Inside a round aluminium hull of 265 mm inner radius, a heavy battery slides in on two lengthwise rails. We need the support under the rails' front end. Measured from the hull's axis, each rail is centred 65 mm to one side, is 30 mm wide and 20 mm high, and has its top 200 mm below the axis. The battery's feet pass over at exactly that level, and reach 10 mm lower between the rails, so nothing may stand in their way. In a crane snatch this end takes about 1 kN downwards. The space is dry, but any leak must be able to run along the bottom of the hull to a sensor. We build 25 a year.

The load is small: 1 kN on two seats of 30 × 10 mm is 1.7 MPa. A flat piece of 10 mm 5052 plate standing across the hull is enough, and it welds to the aluminium shell. Laser cutting gives the whole outline in one pass, with no bend or machining.

The lower edge has a radius of 264.8 mm, which leaves 0.2 mm to the shell for fitting. The rails rest on a seat 220 mm below the axis. At each side a horn rises 19 mm, to 1 mm below the rail tops, and the two horns stand 160.4 mm apart. That locates the rails' outer faces with 0.2 mm of play each, so only a spacer between them is needed here while they are welded. Flush horns would leave the battery's feet no clearance: a few tenths of a millimetre in the cut or in the rail's height would put a horn in their way. The 1 mm takes that up. The plate is 220 mm wide. A notch of 10 mm radius at the lowest point lets water through.

CAD program (CadQuery, mm):

```python
"""Rail chair, drawn lying flat: the origin is on the hull's axis, x runs across the hull, y up and z along it."""

import cadquery as cq

HULL_R = 275
HULL_WALL = 10
WELD_PLAY = 0.2  # the lower edge is dressed to this play in the shell as it was rolled; each rail has as much beside its horn
FRAME_T = 10
LIMBER_R = 10
DECK_Z = -200
RAIL_Y = 65
RAIL_W = 30
RAIL_H = 20
CHAIR_W = 220
HORN_DROP = 1  # the horns end so far below the rails' tops, clear of the battery's feet
FRAME_R = HULL_R - HULL_WALL - WELD_PLAY


def floor_plate(width, top):
    """A plate across the bottom of the hull, up to a height."""
    outline = (
        cq.Workplane("XY")
        .center(0, top - HULL_R / 2)
        .rect(width, HULL_R)
        .extrude(FRAME_T)
        .edges("|Z")
        .fillet(8)
    )
    limber = cq.Workplane("XY").center(0, HULL_WALL - HULL_R).circle(LIMBER_R).extrude(FRAME_T)
    return cq.Workplane("XY").circle(FRAME_R).extrude(FRAME_T).intersect(outline).cut(limber)


rails = (
    cq.Workplane("XY")
    .center(0, DECK_Z)
    .rect(2 * (RAIL_Y + WELD_PLAY) + RAIL_W, 2 * RAIL_H)
    .extrude(FRAME_T)
)
chair = floor_plate(CHAIR_W, DECK_Z - HORN_DROP).cut(rails)

result = chair
```
